The sheet skirt round our cart is 2 mm steel and hangs free at its lower edge. Along each side I want something that stiffens the edge and locates it on the chassis, yet lets the whole body lift straight off.

Datum: the skirt's inner face at mid-length, y along the cart, heights from the ground. The edge is at 30 mm. The chassis has two upright pins, 10 mm in diameter with coned tops, 17 mm in from the face at y ±165. They stand on plates whose top is at 32 mm and end at 47. Each pin takes a bought rubber grommet, made for a 20 mm hole in 3 mm sheet, with a flange 1.5 mm thick below. A tyre runs 28 mm in from the face, within y ±100. A bumper cable's grommet, 12 mm across, sits in the skirt at y ±283, 40 mm up. Higher up, a deck fixed to the chassis comes to 29 mm from the face; between y 145 and 245, at both ends, notches set its edge back to 47 mm, and what is wider must pass there as the body lifts. Side pushes reach 0.3 kN a pin. 600 a year.

A flat strip on edge to the skirt stiffens it just where it would flap. I use 3 mm DC01, since the grommet is made for that thickness, and weld it inside with its underside 36 mm above the ground. The grommet's flange then clears the chassis plate by 2.5 mm.

The strip is 16 mm wide, which leaves 12 to the tyre. It is 540 long, so its ends stop 7 mm short of the bumper cable's grommet. At each pin a lug 32 mm square, with rounded corners, widens it round the 20 mm hole and leaves 6 mm of steel at the narrowest. The lugs reach 33 mm in from the face, so they need the deck's notches to lift out, and pass their nearer ends by 4 mm.

The outline is laser-cut, but the holes are drilled after welding, in one jig for the whole body. A long thin skirt draws as it cools, and holes cut beforehand would miss the pins. The strip is the same end for end, so one piece serves both sides.

The model, in CadQuery:

```python
"""Skirt rail. Welded inside the skirt's lower edge; two rubber grommets in its lugs drop over pins of the chassis. Its outer edge lies on x = 0, and its underside, 36 mm above the ground, on z = 0"""

import cadquery as cq

WIDTH = 690
SKIRT_T = 2
RAIL_W = 16
RAIL_L = 540
RAIL_T = 3
RAIL_LUG = 32
RAIL_HOLE = 20
PIN_X = 326
PIN_Y = 165
SIDES = (1, -1)
RAIL_HOLES = [(PIN_X + SKIRT_T - WIDTH / 2, s * PIN_Y) for s in SIDES]

lugs = (
    cq.Workplane("XY")
    .pushPoints(RAIL_HOLES)
    .rect(RAIL_LUG, RAIL_LUG)
    .extrude(RAIL_T)
    .edges("|Z")
    .fillet(RAIL_HOLE / 2)
)

rail = (
    cq.Workplane("XY")
    .box(RAIL_W, RAIL_L, RAIL_T, centered=(False, True, False))
    .translate((-RAIL_W, 0, 0))
    .edges("|Z and <X")
    .fillet(RAIL_W / 2)
    .union(lugs)
    .faces(">Z")
    .workplane(origin=(0, 0, 0))
    .pushPoints(RAIL_HOLES)
    .hole(RAIL_HOLE)
)

result = rail
```
